- Seals the cover of the dry box that holds motors, battery and electronics in a pool robot.
- The groove is in the box's flange. Its centre line is a rectangle of 218 × 104 mm with corners of 9 mm radius; it is 3.8 mm wide and 2.35 mm deep.
- The cover is flat and is screwed down until it meets the flange.
- Water outside at 4 m depth, 0.4 bar; air inside at 0.5 bar in the leak test.
- Chlorinated and salt water on one side, warm air on the other, for years without being touched. The cover may be opened for repair and shut again.
- One a robot, 30,000 a year.

A leak here ends the robot, so I want no joint in the ring. Cord cut to length and glued would have one, and the corners of 9 mm radius would twist it. The gasket is therefore pressed as a closed loop in the groove's own shape, about 630 mm round, and drops in without stretching.

The section is a plain 3 mm circle. In a groove 2.35 mm deep it is squeezed by 0.65 mm, a little over a fifth, which is ample for half a bar. It fills 7.1 of the groove's 8.9 mm², or 79%. So the rubber has somewhere to go, and the cover still closes on the flange.

Silicone keeps its spring when it stays squeezed for years, and it is soft enough for a plastic flange between screws. Being round, the ring fits either way up.

The model, in FreeCAD:

```python
"""Box gasket."""

import FreeCAD as App
import Part
from FreeCAD import Vector

BOX_X = 109
BOX_Y0 = -137
BOX_Y1 = -33
BOX_R = 9
CORD_D = 3


def box_outline(z):
    x0, x1 = -BOX_X + BOX_R, BOX_X - BOX_R
    y0, y1 = BOX_Y0 + BOX_R, BOX_Y1 - BOX_R
    up = Vector(0, 0, 1)
    return Part.Wire([
        Part.makeLine(Vector(x0, BOX_Y0, z), Vector(x1, BOX_Y0, z)),
        Part.makeCircle(BOX_R, Vector(x1, y0, z), up, 270, 360),
        Part.makeLine(Vector(BOX_X, y0, z), Vector(BOX_X, y1, z)),
        Part.makeCircle(BOX_R, Vector(x1, y1, z), up, 0, 90),
        Part.makeLine(Vector(x1, BOX_Y1, z), Vector(x0, BOX_Y1, z)),
        Part.makeCircle(BOX_R, Vector(x0, y1, z), up, 90, 180),
        Part.makeLine(Vector(-BOX_X, y1, z), Vector(-BOX_X, y0, z)),
        Part.makeCircle(BOX_R, Vector(x0, y0, z), up, 180, 270),
    ])


path = box_outline(0)
start = Vector(-BOX_X + BOX_R, BOX_Y0, 0)
profile = Part.Wire(Part.makeCircle(CORD_D / 2, start, Vector(1, 0, 0)))

result = path.makePipeShell([profile], True, False)
Part.show(result)
```
